Running right across a toy's gear housing, this axle takes 7 mN m from one gear to a coupling sleeve on each end; 30,000 are needed a year. From the housing's middle, the gear's 2.97 mm bore reaches from 5.1 mm on the far side to 5.9 mm on the near side, where the gear must stop; the axle is pushed in from the near side through a 6.18 mm hole. Each sleeve has a blind 3.1 mm bore, 6.8 mm deep, whose bottom lies 16 mm from the middle, is filled with glue and may not be stretched; children will pull at the sleeves.

The bottoms of the two bores give the length, 32 mm, and the bores give the diameter, 3.0 mm: a light press in the gear and a gap for glue in the sleeves.

The gear needs a stop at 5.9 mm. A collar 4.4 mm across and 1.2 mm long provides it and still passes the 6.18 mm hole. Heading makes it from plain wire in one blow, which also points both ends, so nothing is turned away. The steel is a soft cold-heading grade. Even in the 2.6 mm grooves, 7 mN m gives only about 2 MPa of shear.

Glue alone could let go of smooth steel under a pull. A ring groove, 0.8 mm wide and 14.6 mm from the middle, lies inside each sleeve and keys the glue. Rolling forms the grooves and also raises a fine straight knurl, 0.05 mm on the diameter and drawn plain, which keys gear and glue against turning.

The model, in CadQuery:

```python
"""Cross axle. About its middle, with the collar on +z and a ring groove inside each sleeve."""

import cadquery as cq

LEAD_IN = 0.3
OUTPUT_GEAR_Y = 5.1
OUTPUT_HUB_L = 11
CROSS_AXLE_D, CROSS_AXLE_L = 3, 32
COLLAR_D, COLLAR_L = 4.4, 1.2                                       # stops the output gear
KEY_GROOVE_D, KEY_GROOVE_W, KEY_GROOVE_Y = 2.6, 0.8, 14.6           # ring groove that keys the glue against a pull
AXLE_END, COLLAR_AT = CROSS_AXLE_L / 2, OUTPUT_HUB_L - OUTPUT_GEAR_Y
CROSS_AXLE_PROFILE = [(0, -AXLE_END), (CROSS_AXLE_D / 2 - LEAD_IN, -AXLE_END), (CROSS_AXLE_D / 2, LEAD_IN - AXLE_END), (CROSS_AXLE_D / 2, COLLAR_AT),
                      (COLLAR_D / 2, COLLAR_AT), (COLLAR_D / 2, COLLAR_AT + COLLAR_L - LEAD_IN), (CROSS_AXLE_D / 2, COLLAR_AT + COLLAR_L),
                      (CROSS_AXLE_D / 2, AXLE_END - LEAD_IN), (CROSS_AXLE_D / 2 - LEAD_IN, AXLE_END), (0, AXLE_END)]

axle = cq.Workplane("XZ").polyline(CROSS_AXLE_PROFILE).close().revolve(360, (0, 0, 0), (0, 1, 0))
grooves = (
    cq.Workplane("XZ")
    .pushPoints([((KEY_GROOVE_D + CROSS_AXLE_D) / 2, s * KEY_GROOVE_Y) for s in (-1, 1)])
    .rect(CROSS_AXLE_D, KEY_GROOVE_W)
    .revolve(360, (0, 0, 0), (0, 1, 0))
)

result = axle.cut(grooves)
```
